Two of these go through each corkscrew handle, so we need 100,000 a year. The pin holds a 3.8 mm wooden grip on each side of a steel core. From one face to the other it passes wood 3.8, steel 1.2, a 2.5 mm gap, steel 1.2 and wood 3.8 mm. All holes are 2.6 mm. Both wooden faces are countersunk at 60 degrees to 3.4 mm across.

In one of its two places the pin is also the pivot of a foil blade, 2.4 mm thick with a 2.65 mm eye, in the middle gap. A 50 N cut at the blade's tip, 36 mm out, is held by a stop 6.5 mm from the pin on the same side. A spring also presses the blade against the pin there with about 150 N, in the same direction as the stop but 2.1 mm from the pin on the other side. In the other, a spring plate pushes on the pin with about 250 N.

Nothing may stand out of the wood, and fitting must not split it. Hands will be wet.

The blade's spring turns the blade onto the stop as the cut does, so the stop takes (50 × 36 + 150 × 2.1) / 6.5 = 325 N. The pivot bears 325 + 150 - 50 = 425 N. At the other place the spring plate brings 250 N. A 2.55 mm pin carries the larger load in double shear at 425 / (2 × 5.1) = 42 MPa, so a soft metal will do.

Softness is what the wood needs. Nickel silver spreads under light peening, where a harder pin would need blows that could split the grip, and it stands up to wet hands.

The pin is cold headed with one 60 degree head, 3.4 mm across. The other end is peened into the opposite countersink until it has the same shape. Finished, it is 12.5 mm long, flush with both faces. The cones hold the wood down without a raised head. The shank has 0.05 mm of play in the holes and 0.1 mm in the blade's eye, so the blade turns freely.

The part in CadQuery (millimetres):

```python
"""Scale pin."""

import math
import cadquery as cq

SPRING_T, LINER_T, SCALE_T = 2.5, 1.2, 3.8
CORE = SPRING_T / 2 + LINER_T
HALF = CORE + SCALE_T
PIN_HOLE = 2.6
PIN_PLAY = 0.05
PIN = PIN_HOLE - PIN_PLAY
SINK_D, SINK_ANGLE = 3.4, 60  # flush heads of the scale pins
SINK_H = (SINK_D - PIN) / 2 / math.tan(math.radians(SINK_ANGLE / 2))

pin = (
    cq.Workplane("XZ")
    .polyline(
        [
            (0, -HALF),
            (SINK_D / 2, -HALF),
            (PIN / 2, -HALF + SINK_H),
            (PIN / 2, HALF - SINK_H),
            (SINK_D / 2, HALF),
            (0, HALF),
        ]
    )
    .close()
    .revolve(360, (0, 0), (0, 1))
)

result = pin
```
